A steered nose wheel on a 25 kg unmanned aircraft needs a springy leg between its steering shaft and its fork. The shaft ends in a flat round face, 28 mm across and 275 mm above the ground, with two M4 threads 6 mm ahead of and behind the steering axis. The wheel is 104 mm in diameter, and its axle lies 26 mm behind that axis. The fork rises forward from the axle at 56° to the ground. Its neck is 20 mm wide and 10 mm thick, with M4 threads in its front face at 160 and 175 mm from the axle. A firm landing puts 300 N up and 75 N aft on the wheel. The leg works in rain and runway grit, and 24 are made a year.

A straight strut would pass the landing shock directly into the steering bearings. I run a strip forward from the shaft instead, turn it down round a wide bend and bring it back to the fork, so that it bends like a spring and stays ahead of the tyre.

The strip is 20 by 5 mm 42CrMo4, laser-cut, bent while soft, drilled, then hardened, tempered as a spring and plated against rust. Plating drives hydrogen into steel this hard, and the leg could then crack without warning, so it must be baked at 200 °C for 12 hours, starting within 4 hours of plating. It reaches about 100 mm ahead of the steering axis. There the load bends it with about 300 × 124 + 75 × 178 = 50,500 N mm, or 610 MPa on 83 mm³.

The upper fork screw is slightly worse. The 4.5 mm hole leaves 15.5 mm of width, and if the leg took all the bending there it would see about 650 MPa. The tempered steel yields above 900 MPa. The two bends have inside radii of 12 and 26 mm, and the wide one sits where the bending is greatest.

The part in FreeCAD (millimetres):

```python
"""Nose leg, as it stands on the aircraft: x forward, z up from the ground, the steering axis at x = 877."""

import math
import FreeCAD as App
import Part
from FreeCAD import Vector

WHEEL_D = 104
STEER_X = 877
COLLAR_Z = 275
NOSE_LEG_W, NOSE_LEG_T, NOSE_LEG_DROP, NOSE_LEG_RAKE, NOSE_LEG_BOLT = 20, 5, 13, 56, 6
FORK_T = 10
FORK_BOLTS = (160, 175)


def sin(angle):
    return math.sin(math.radians(angle))


def pos(x, y, z):
    return App.Placement(Vector(x, y, z), App.Rotation())


def point(place, *at):
    return place.multVec(Vector(*at))


def along_run(place, thickness, run, share=1):
    """The plane at the given share of a run that starts at place."""
    if len(run) == 1:
        return place * pos(share * run[0], 0, 0)
    centre = run[1] + thickness if run[0] > 0 else -run[1]
    turn = App.Placement(Vector(0, 0, 0), App.Rotation(Vector(0, 1, 0), -share * run[0]))
    return place * pos(0, 0, centre) * turn * pos(0, 0, -centre)


def strip_planes(start, thickness, runs):
    """The plane at the start of each run of a bent strip, and at its end. A run is a flat (length,) or a bend (angle, inside radius)."""
    planes = [start]
    for run in runs:
        planes.append(along_run(planes[-1], thickness, run))
    return planes


def bent_strip(start, thickness, runs, width):
    """A strip along x of start, bent toward its z."""
    planes = strip_planes(start, thickness, runs)
    y = -width / 2
    sides = []
    for z in (0, thickness):
        side = []
        for place, run, end in zip(planes, runs, planes[1:]):
            a, b = point(place, 0, y, z), point(end, 0, y, z)
            if len(run) == 1:
                side.append(Part.LineSegment(a, b).toShape())
            else:
                middle = point(along_run(place, thickness, run, 0.5), 0, y, z)
                side.append(Part.Arc(a, middle, b).toShape())
        sides.append(side)
    first, last = [Part.LineSegment(point(place, 0, y, 0), point(place, 0, y, thickness)).toShape() for place in (planes[0], planes[-1])]
    profile = Part.Face(Part.Wire([*sides[0], last, *reversed(sides[1]), first]))
    return profile.extrude(start.Rotation.multVec(Vector(0, width, 0)))


NOSE_LEG_START = App.Placement(Vector(STEER_X - 14, 0, COLLAR_Z), App.Rotation(Vector(1, 0, 0), 180))
NOSE_LEG_RUNS = [(26,), (NOSE_LEG_DROP, 12), (62,), (180 - NOSE_LEG_RAKE - NOSE_LEG_DROP, 26), (48,)]
NOSE_LEG_END = strip_planes(NOSE_LEG_START, NOSE_LEG_T, NOSE_LEG_RUNS)[-1]
FORK_DROP = (point(NOSE_LEG_END, 0, 0, NOSE_LEG_T + FORK_T / 2).z - WHEEL_D / 2) / sin(NOSE_LEG_RAKE)
FORK_AT = NOSE_LEG_END * App.Placement(Vector(FORK_DROP, 0, NOSE_LEG_T + FORK_T / 2), App.Rotation(Vector(0, 0, 1), 180))  # at the axle, x up the fork
NOSE_LEG_HOLES = [*[pos(STEER_X + s * NOSE_LEG_BOLT, 0, COLLAR_Z) for s in (-1, 1)], *[FORK_AT * pos(x, 0, -FORK_T / 2) for x in FORK_BOLTS]]

part = bent_strip(NOSE_LEG_START, NOSE_LEG_T, NOSE_LEG_RUNS, NOSE_LEG_W)
hole_length = 2 * NOSE_LEG_T + 1
hole = Part.makeCylinder(2.25, hole_length, Vector(0, 0, -hole_length / 2))
for place in NOSE_LEG_HOLES:
    part = part.cut(hole.transformed(place.toMatrix()))

result = part
Part.show(result)
```
